Each front wheel of a model truck is driven through a universal joint on the steering pivot. This shaft carries the drive from the joint to the wheel hub. Distances run outward from the pivot's axis.
- Joint fork: 5 mm bore, open from 5.2 mm, with a 2 mm cross pin at 8.4 mm.
- Two 5 × 11 × 5 bearings, at 12 to 17 mm and 18 to 23 mm.
- Hub: 5 mm bore, from 23 to 38 mm. A 2 mm cross pin at 25.5 mm drives it, and an M3 set screw at 34.5 mm keeps it on.
- Wheel's mid-plane at 23 mm; rim's outer lip at 49 mm.
- Torque 5 N m when the wheel is wedged and the motor stalls.
- Grit and short grass, in the dry. Two needed a year.

Torque sizes this shaft, as the wheel's mid-plane lies only 2.5 mm from the middle of the outer bearing. The bearings fix 5 mm. A 2 mm cross hole leaves about 16 mm³ of torsional section, so 5 N m gives some 310 MPa in shear. Soft stainless would yield, so I use 420 and harden it.

The bar is sawn, faced and cross-drilled while soft, then hardened and ground to fit the bearings. It starts at 5.5 mm, just clear of the fork's floor. Both cross holes are 2.02 mm, so the pins slip through.

A flat 0.5 mm deep and 6 mm long lies under the set screw. The screw then can't raise a burr that would jam the hub, and it holds the hub endways. The shaft runs on to 50 mm, with a 4.2 mm neck near its tip; that length carries no load.

CAD program (build123d, mm):

```python
"""Front stub axle."""

from build123d import *

X = Vector(1, 0, 0)
Z = Vector(0, 0, 1)
CUT = Mode.SUBTRACT
SHAFT_D = 5
NOSE_D = 6.8
NOSE_L = 0.5
EDGE = 0.3
PIN_SLIP = 2.02
BEARING_W = 5
LIP = 1.2
END_PLAY = 0.3
FLAT = 0.5  # depth of a set screw's flat
THIN = 1
GEAR_S = -23.5
SLOPED_S = -64
BUSH_FLANGE = (10, 2.2)
FACE = 5
GEAR_X, GEAR_L, GEAR_PIN = -32.5, 10, 7.5
CASE_X = (-39, -19.5)
NOSE_X = 15.5
RING_PIN = 11.3
REAR_TUBE = 78
KINGPIN_Y = 64
YOKE_ROOT = 5.2
YOKE_PIN = 8.4
YOKE_L = 12
STUB_ENDS = {"middle": 41, "front": 50}  # from the kingpin
KNUCKLE_L = YOKE_L + 2 * BEARING_W + 1
WEB_Y = 88
WEB_T = 3
FLANGE_D = 30
FLANGE_T = 3
BOSS_D = 16.5
BOSS_L = 7
SPIGOT_D = 13
DRIVE_PIN_Z = 2.5
HEX_BORE = 7.5
HEX_PIN = 4
HUB_Y = KINGPIN_Y + KNUCKLE_L
HUB_STEPS = [(NOSE_D, NOSE_L), (SPIGOT_D, WEB_Y + WEB_T + THIN - HUB_Y - NOSE_L), (FLANGE_D, FLANGE_T), (BOSS_D, BOSS_L)]
HUB_SCREW = sum(length for d, length in HUB_STEPS) - BOSS_L / 2
STUB_FLAT = (KNUCKLE_L + HUB_SCREW - 3, KNUCKLE_L + HUB_SCREW + 3)
STUB_NECK = (4.2, STUB_ENDS["front"] - 4, 1.3)  # diameter, start and width
YOKE_DEPTH = YOKE_ROOT + 0.3
REAR_JOINT_X, FRONT_JOINT_X = CASE_X[0] - YOKE_L - 0.2, NOSE_X + YOKE_L + 0.2
INPUT_JOINT_X = GEAR_X + GEAR_L + BEARING_W + LIP + YOKE_L + 0.2
TOP_JOINT_S = SLOPED_S - BUSH_FLANGE[1] - END_PLAY - YOKE_L
WHEEL_S = GEAR_S + FACE + NOSE_L
SHAFTS = {
    "steering axle": (YOKE_DEPTH - KINGPIN_Y, KINGPIN_Y - YOKE_DEPTH, [YOKE_PIN - KINGPIN_Y, RING_PIN, KINGPIN_Y - YOKE_PIN]),
    "rear axle": (0.5 - REAR_TUBE - HEX_BORE, REAR_TUBE + HEX_BORE - 0.5, [-REAR_TUBE - HEX_PIN, RING_PIN, REAR_TUBE + HEX_PIN]),
    "rear through": (GEAR_X - BEARING_W, FRONT_JOINT_X - YOKE_DEPTH, [GEAR_X + GEAR_PIN, FRONT_JOINT_X - YOKE_PIN]),
    "middle through": (REAR_JOINT_X + YOKE_DEPTH, FRONT_JOINT_X - YOKE_DEPTH, [REAR_JOINT_X + YOKE_PIN, GEAR_X + GEAR_PIN, FRONT_JOINT_X - YOKE_PIN]),
    "front through": (REAR_JOINT_X + YOKE_DEPTH, GEAR_X + GEAR_L + BEARING_W, [REAR_JOINT_X + YOKE_PIN, GEAR_X + GEAR_PIN]),
    "input": (GEAR_X - BEARING_W, INPUT_JOINT_X - YOKE_DEPTH, [GEAR_X + GEAR_L - GEAR_PIN, INPUT_JOINT_X - YOKE_PIN]),
    "brass": (TOP_JOINT_S + YOKE_DEPTH, WHEEL_S, [TOP_JOINT_S + YOKE_PIN, WHEEL_S - GEAR_PIN]),
    **{f"{axle} stub": (YOKE_DEPTH, end, [YOKE_PIN, KNUCKLE_L + DRIVE_PIN_Z]) for axle, end in STUB_ENDS.items()},
}


def at(origin, z=Z, x=None):
    """A place with its z along z and its x as near to x as it can be."""
    z = Vector(z).normalized()
    x = Vector(x) if x is not None else (X if abs(z.X) < 0.9 else Z)
    return Plane(origin=Vector(origin), x_dir=x - z * x.dot(z), z_dir=z).location


def barrel(d, a, b, mode=Mode.ADD):
    a, b = Vector(a), Vector(b)
    with Locations(at((a + b) / 2, b - a)):
        Cylinder(d / 2, (b - a).length, mode=mode)


def block(xs, ys, zs, mode=Mode.ADD):
    with Locations(tuple(sum(v) / 2 for v in (xs, ys, zs))):
        Box(*(abs(v[1] - v[0]) for v in (xs, ys, zs)), mode=mode)


def cross_hole(z, d=PIN_SLIP):
    barrel(d, (-7, 0, z), (7, 0, z), CUT)


def groove(d, start, width):
    spun(rectangle((d / 2, d), (start, start + width)), CUT)


def outline(points, plane=Plane.XY, radius=0):
    area = sum(a[0] * b[1] - a[1] * b[0] for a, b in zip(points, points[1:] + points[:1]))
    with BuildSketch(plane) as s:
        Polygon(*(points if area > 0 else points[::-1]), align=None)
        if radius:
            fillet(s.vertices(), radius)
    return s.sketch


def spun(points, mode=Mode.ADD):
    revolve(outline(points, Plane.XZ), Axis.Z, mode=mode)


def rectangle(xs, ys):
    return [(xs[0], ys[0]), (xs[1], ys[0]), (xs[1], ys[1]), (xs[0], ys[1])]


def contour(steps):
    """The (r, z) outline of steps (diameter, length) from z = 0 up, with both ends chamfered."""
    points, z = [], 0
    for d, length in steps:
        points += [(d / 2, z), (d / 2, z + length)]
        z += length
    first, last = points[0][0], points[-1][0]
    return [(first - EDGE, 0), (first, EDGE), *points[1:-1], (last, z - EDGE), (last - EDGE, z)]


kind = "front stub"

start, end, holes = SHAFTS[kind]
with BuildPart() as p:
    spun([(0, start), *[(r, z + start) for r, z in contour([(SHAFT_D, end - start)])], (0, end)])
    for z in holes:
        cross_hole(z)
    if "stub" in kind:
        block((SHAFT_D / 2 - FLAT, SHAFT_D), (-SHAFT_D, SHAFT_D), STUB_FLAT, CUT)
    if kind == "front stub":
        groove(*STUB_NECK)

result = p.part
```
